- Job: the fixed foot of a welding robot, carrying its rotating turret through a reducer. 300 a year.
- Datum: floor and waist axis; x points to the rear.
- Floor plate: M16 threads at x ±162, y ±125; M12 at x ±125, y ±162.
- Reducer carrier: 128 mm across, end face 121 mm up. Nine M10 threads open downward on a 100 mm circle, 24° apart in groups at 90, 210 and 330°; a pin hole at 270°. Its greased bore opens downward inside a 36 mm O-ring; the base closes it and lets the grease be drained.
- Turret skirt: 330 mm across, from 125.5 mm up. At y = 165, 136 mm up, it has a 4 mm hole for a two-pin zero gauge, whose other pin enters the base 22 mm lower.
- Leads lie in a ring between radii 98 and 152, 28 to 44 mm up. Their clamp stands 24 mm up, on two M4 screws at radius 130, at 65 and 85°. An earth lead ends in an M6 ring terminal.
- Connector plate, 200 x 100 mm, upright at x = 192, centred 68 mm up. Six M5 screws at y ±93, 36, 68 and 100 mm up.
- Stop pin: 18 mm, upright at x = 179, in a seat from 120 mm down to 90. It takes 8.4 kN sideways, 28 mm above the seat.
- Loads: 1,500 N·m peak, overturning and about the axis.
- Dust and washing water.

The pin decides the material. Its 8.4 kN presses the 30 mm deep seat with up to 150 MPa, beside walls only 4 to 6 mm thick. Grey iron could crack there; ductile iron yields first. At 300 a year a sand casting gives trough, pedestal and cable box in one piece.

The carrier sits in a 3 mm recess on a hollow pedestal, about 147 mm outside and 124 inside. Overturning stresses it to about 10 MPa. Its top is 20 mm thick under the carrier, and the M10 screws go in through the open underside.

Round it, a trough from radius 82 to 154 holds the leads, inside a drum 330 mm across, with a wall about 9 mm thick at its rim. Six holes drain it. A rear box opens toward the connector plate, and a 30 mm wide pillar carries the pin's load down to the foot.

The foot is 380 mm square and 22 thick. Channels 108 mm wide cross its underside, so it stands on its four corners, at the screws.

CAD program (CadQuery, mm):

```python
"""Base."""

import math
import cadquery as cq

STOCK, DRAFT, LEAD = 2, 1.2, 0.6  # machining stock, draft in degrees, lead-in chamfer
PITCH = {3: 0.5, 4: 0.7, 5: 0.8, 6: 1, 8: 1.25, 10: 1.5, 24: 1.5}
PLUG_DRILL = 7
TAP_DRILL = {3: 2.5, 4: 3.3, 5: 4.2, 6: 5, 8: 6.8, 10: 8.5, 24: 22.5}
CLEAR = {3: 3.4, 4: 4.5, 5: 5.5, 6: 6.6, 8: 9, 10: 11}
GAUGE_D, GAUGE_L = 4, 6  # the holes by which each joint is zeroed
DIAMONDS = {
    4: dict(head_l=4, land=0.8, shank=3, shank_l=5),
    6: dict(head_l=7, land=1, shank=4, shank_l=6),
    8: dict(head_l=10, land=1.6, shank=6, shank_l=9),
}  # locating pins by their heads, after DIN 6321 form C
CYCLOID_L = dict(
    spigot=155, spigot_l=18, od=183, flange=20, pcd=169, screw=8, body=150,
    carrier=128, out=52, out_pcd=100, out_screw=10, motor=42, gear_end=38, dowel=8,
)  # the reducer of J1, the waist; lengths from its flange's seat
RECESS = 3
CARRIER_ANGLES, CARRIER_DOWEL = [group + k * 24 for group in (90, 210, 330) for k in (-1, 0, 1)], 270
FOOT, FOOT_T, FOOT_R, ANCHOR_FAR, ANCHOR_NEAR, FOOT_RELIEF = 380, 22, 45, 162, 125, 108
DRUM_R, DRUM_WALL, DRUM_TOP, TROUGH_FLOOR = 165, 9, 124, 24
PEDESTAL_R, PEDESTAL_IN, PEDESTAL_T = 74, 62, 23
BOX_X, BOX_W, BOX_TOP, BOX_WALL = 192, 200, 120, 11
PLATE_Z = 68
STOP_X = 179
STOP_D = 18
STOP_SINK = 30
PILLAR_X, PILLAR_HALF, PILLAR_HEAD = 178, 15, 84  # carries the waist stop down to the foot
DRAIN_Y, DRAIN_Z, DRAIN_SLOPE, DRAIN_TURN, DRAIN_SINK = 8, 107, 6, 12, 3  # the J1 drain opens toward the connector plate, beside the pillar
EARTH_AT = (116, -48)
EARTH_Z = TROUGH_FLOOR + 4
WELDING_D = 16  # 70 mm2
LOOPS = [(14, 144.5), (10, 130), (WELDING_D, 114.5), (6, 101)]
CLAMP_ANGLE = 75


def polar(radius, angle):
    return radius * math.cos(math.radians(angle)), radius * math.sin(math.radians(angle))


def corners_of(width, height):
    return [(a * width / 2, b * height / 2) for a, b in ((1, 1), (-1, 1), (-1, -1), (1, -1))]


def outline(corners):
    """A face of straight lines and tangent arcs."""
    points = [(u, v) for u, v, *_ in corners]
    sketch = cq.Sketch().polygon(points + points[:1])
    for u, v, *r in corners:
        if r:
            sketch = sketch.reset().vertices(cq.selectors.NearestToPointSelector((u, v, 0))).fillet(r[0])
    return sketch.reset()


def turned(profile):
    """A profile of (radius, length) or (radius, length, fillet), revolved about Z."""
    return cq.Workplane("XZ").placeSketch(outline(profile)).revolve(360, (0, 0), (0, 1))


def brick(x0, x1, y0, y1, z0, z1):
    return cq.Workplane("XY").box(x1 - x0, y1 - y0, z1 - z0, centered=False).translate((x0, y0, z0))


def level(z):
    return cq.Workplane("XY", origin=(0, 0, z))


def blind(d, depth):
    """A drilled hole with its tip, down from the origin"""
    r = d / 2
    return turned([(0, -depth - 0.6 * r), (r, -depth), (r, 0.5), (0, 0.5)]).val()


def tap(d, depth):
    """A tapped hole with its core drilled deeper, down from the origin"""
    r, core, end = d / 2, TAP_DRILL[d] / 2, depth + 2 * PITCH[d]
    return turned([(0, -end - 0.36 * core), (core, -end), (core, -depth), (r, -depth), (r, 0.5), (0, 0.5)]).val()


def drill(part, plane, points, tool):
    return part.copyWorkplane(plane).pushPoints(points).cutEach(lambda loc: tool.moved(loc), True)


ANCHORS, DOWEL_HOLES = corners_of(2 * ANCHOR_FAR, 2 * ANCHOR_NEAR), corners_of(2 * ANCHOR_NEAR, 2 * ANCHOR_FAR)
PLATE_SCREW_AT = [(y, z + PLATE_Z) for y in (-93, 93) for z in (-32, 0, 32)]
CLAMP_SCREWS = [polar(LOOPS[1][1], CLAMP_ANGLE + way * 10) for way in (-1, 1)]
DRAIN = cq.Workplane(
    cq.Plane(
        cq.Location((0, 0, 0), (0, 0, 1), DRAIN_TURN)
        * cq.Location((PEDESTAL_R + 2.5, DRAIN_Y, DRAIN_Z))
        * cq.Location((0, 0, 0), (0, 1, 0), 90 + DRAIN_SLOPE)
    )
)


def base_outside():
    foot = (
        level(-STOCK)
        .placeSketch(cq.Sketch().rect(FOOT, FOOT).vertices().fillet(FOOT_R).reset())
        .extrude(FOOT_T + STOCK, taper=2)
        .faces(">Z")
        .edges()
        .fillet(4)
    )
    drum = turned([(0, 10), (DRUM_R + 10, 10), (DRUM_R + 10, FOOT_T - 0.5), (DRUM_R + 1.5, FOOT_T + 1, 7), (DRUM_R - 0.5, DRUM_TOP + STOCK), (0, DRUM_TOP + STOCK)])
    box = (
        level(-STOCK)
        .center((100 + BOX_X + 12) / 2, 0)
        .rect(BOX_X + 12 - 100, BOX_W + 5)
        .extrude(BOX_TOP + STOCK, taper=DRAFT)
        .edges("|X and >Z")
        .fillet(5)
    )

    def joins_drum(edge):
        """The line along which the box meets the drum"""
        bounds = edge.BoundingBox()
        return FOOT_T + 20 < bounds.zmax < BOX_TOP + 3 and bounds.xmax < DRUM_R + 15

    return foot.union(drum).union(box).edges().filter(joins_drum).fillet(3)


def base_rooms():
    trough = turned([(PEDESTAL_R + 8, TROUGH_FLOOR, 8), (DRUM_R - DRUM_WALL - 2, TROUGH_FLOOR, 8), (DRUM_R - DRUM_WALL, DRUM_TOP + 4), (PEDESTAL_R - 0.5, DRUM_TOP + 4)])
    window = brick(120, 200, -86, 86, TROUGH_FLOOR + 1, BOX_TOP - BOX_WALL).edges("|X").fillet(4)
    under = turned([(0, -6), (DRUM_R - 12, -6), (DRUM_R - 15, 6, 4), (PEDESTAL_IN + 10, 6, 6), (PEDESTAL_IN, DRUM_TOP - PEDESTAL_T - STOCK, 4), (0, DRUM_TOP - PEDESTAL_T - STOCK)])
    reliefs = [brick(-FOOT_RELIEF / 2, FOOT_RELIEF / 2, -200, 200, -6, 4), brick(-200, 215, -FOOT_RELIEF / 2, FOOT_RELIEF / 2, -6, 4)]
    earth_boss = turned([(0, -10), (10, -10), (9, STOCK), (0, STOCK)]).translate((*EARTH_AT, EARTH_Z))
    pillar = (
        cq.Workplane("XZ")
        .placeSketch(outline([(140, 0), (PILLAR_X, 0), (PILLAR_X, PILLAR_HEAD, 4), (BOX_X + 20, PILLAR_HEAD), (BOX_X + 20, BOX_TOP), (140, BOX_TOP)]))
        .extrude(PILLAR_HALF, both=True)
    )
    return [trough.cut(earth_boss), window.cut(earth_boss).cut(pillar), brick(BOX_X, BOX_X + 30, -110, 110, -6, BOX_TOP + 4), under, *reliefs]


base = base_outside()
for room in base_rooms():
    base = base.cut(room)
base = base.cut(brick(-250, 250, -250, 250, -20, 0))

# top, pedestal underside and earth face
base = base.cut(level(DRUM_TOP).circle(DRUM_R + 5).extrude(5))
base = base.cut(level(DRUM_TOP - PEDESTAL_T).circle(PEDESTAL_IN - 2).extrude(-3))
base = base.cut(level(EARTH_Z).center(*EARTH_AT).circle(13).extrude(3))

# The recess, screw holes and dowel hole of the link on a reducer's carrier
seat_r = CYCLOID_L["carrier"] / 2
base = base.cut(
    turned([
        (0, DRUM_TOP - RECESS),
        (seat_r, DRUM_TOP - RECESS),
        (seat_r, DRUM_TOP - LEAD),
        (seat_r + LEAD, DRUM_TOP),
        (seat_r + LEAD, DRUM_TOP + 0.5),
        (0, DRUM_TOP + 0.5),
    ])
)
base = (
    base.copyWorkplane(level(DRUM_TOP))
    .pushPoints([polar(CYCLOID_L["out_pcd"] / 2, a) for a in CARRIER_ANGLES])
    .hole(CLEAR[CYCLOID_L["out_screw"]])
    .copyWorkplane(level(DRUM_TOP))
    .pushPoints([polar(CYCLOID_L["out_pcd"] / 2, CARRIER_DOWEL)])
    .hole(DIAMONDS[CYCLOID_L["dowel"]]["shank"])
)

# anchors with their spot faces, and the drains of the trough
base = (
    base.copyWorkplane(level(FOOT_T))
    .pushPoints(ANCHORS)
    .cboreHole(18, 34, 2)
    .copyWorkplane(level(FOOT_T))
    .pushPoints(DOWEL_HOLES)
    .cboreHole(14, 28, 2)
    .copyWorkplane(level(TROUGH_FLOOR))
    .pushPoints([polar(122, k * 60) for k in range(6)])
    .hole(6.6)
)

# grease drain
base = drill(base, level(DRUM_TOP - RECESS), [polar(DRAIN_Y, 90 + DRAIN_TURN)], blind(PLUG_DRILL + 1, 10))
base = drill(base, DRAIN, [(0, 0)], blind(PLUG_DRILL, 76))
base = base.copyWorkplane(DRAIN).pushPoints([(0, 0)]).hole(8, 10 + DRAIN_SINK)

# earth screw, clamp screws and plate screws
base = drill(base, level(EARTH_Z), [EARTH_AT], tap(6, 12.5))
base = drill(base, level(TROUGH_FLOOR), CLAMP_SCREWS, tap(4, 8))
base = drill(base, cq.Workplane("YZ", origin=(BOX_X, 0, 0)), PLATE_SCREW_AT, tap(5, 11))

# stop seat
base = base.copyWorkplane(level(BOX_TOP)).pushPoints([(STOP_X, 0)]).hole(STOP_D, STOP_SINK)

# One of a pair on the two sides of a joint, which a two-pin gauge enters only at the joint's zero
base = base.cut(cq.Workplane("XZ", origin=(0, DRUM_R + 0.2, DRUM_TOP - 10)).circle(GAUGE_D / 2).extrude(GAUGE_L + 0.5))

result = base
```
